- Closes the middle of an oil-filled chain case and holds the bearing at the end of its drive sprocket.
- Datum: the case lid's outer face, z = 0, positive outward.
- Lid: 5 mm thick, bore 60 mm with a 2.1 mm chamfer at the outer face for an O-ring of 1.5 mm cord; four M4 threads on a 71 mm circle, right through into the case.
- Bearing 61907, 35 × 55 × 10 mm, from z = −5 to +5. It must be free to float endways.
- An end washer, 32 mm across, turns with the shaft from z = 5 to 9.
- A wheel turns past at z = 22.
- Radial load from the chain: 2 kN, 3.9 kN at the peak.
- Splashed with oil inside, with mud and water outside.
- 200 a year.

This is a round cup with one accurate bore and one accurate spigot, so I turn both from 6061-T6 bar and keep them concentric. Four 4.5 mm holes follow.

The 60 mm spigot fills the lid's bore, so the chain's pull goes straight into the lid and not through the screws. Past the O-ring chamfer and its own lead-in it bears over 2.4 mm: 3.9 kN / (60 × 2.4) = 27 MPa, which both pieces stand easily.

The 55 mm bore is 10.6 mm deep for a 10 mm bearing. The spare 0.6 mm lets the bearing float, so the shaft's position isn't forced from two ends.

Beyond the bearing the inside tapers to a ceiling at z = 10, 1 mm clear of the turning washer. The closed top is 2 mm thick and ends at z = 12, well short of the wheel. An 80 mm flange, 5 mm thick, takes the screws and closes the O-ring's corner. The screws stand outside the O-ring, in threads that open into the case, so they are set with medium threadlocker, which also seals them.

CAD program (CadQuery, mm):

```python
"""Lid cap."""

import math
import cadquery as cq

CLEAR = {3: 3.4, 4: 4.5, 5: 5.5, 6: 6.6, 8: 9.0, 10: 11.0, 12: 12.5}
SLIP = 0.04  # comes off a shaft or spigot that is pushed in by hand
LEAD = 0.5  # lead-in chamfer
END_FLOAT = 0.3
LID_T = 5
END_WASHER = (32, 4)
LID_BEARING = (35, 55, 10)
LID_CAP_SPIGOT, LID_CAP_FLANGE, LID_CAP_PCD, LID_CAP_H = 60, (80, 5), 71, 12


def chamfered(points):
    """The outline with a chamfer at each point that has a third number."""
    out = []
    for k, (r, z, *size) in enumerate(points):
        if not size:
            out.append((r, z))
            continue
        for a, b, *_ in (points[k - 1], points[(k + 1) % len(points)]):
            run = math.hypot(a - r, b - z)
            out.append((r + (a - r) * size[0] / run, z + (b - z) * size[0] / run))
    return out


def lid_cap_profile():
    """z = 0 lies on the lid; the bearing floats in it."""
    spigot, bore, floor = (LID_CAP_SPIGOT - SLIP) / 2, LID_BEARING[1] / 2, LID_BEARING[2] + 2 * END_FLOAT - LID_T
    room = END_WASHER[0] / 2 + 2
    return [(0, LID_CAP_H), (bore + 3, LID_CAP_H, 4), (bore + 3, LID_CAP_FLANGE[1]), (LID_CAP_FLANGE[0] / 2, LID_CAP_FLANGE[1], LEAD), (LID_CAP_FLANGE[0] / 2, 0, LEAD),
            (spigot, 0), (spigot, -LID_T, LEAD), (bore, -LID_T, LEAD), (bore, floor), (bore - 3, floor), (room, LID_CAP_H - 2), (0, LID_CAP_H - 2)]


cap = (
    cq.Workplane("XZ")
    .polyline(chamfered(lid_cap_profile()))
    .close()
    .revolve(360, (0, 0, 0), (0, 1, 0))
)

screws = (
    cq.Workplane("XY")
    .polarArray(LID_CAP_PCD / 2, 45, 360, 4)
    .circle(CLEAR[4] / 2)
    .extrude(LID_CAP_FLANGE[1])
)

result = cap.cut(screws)
```
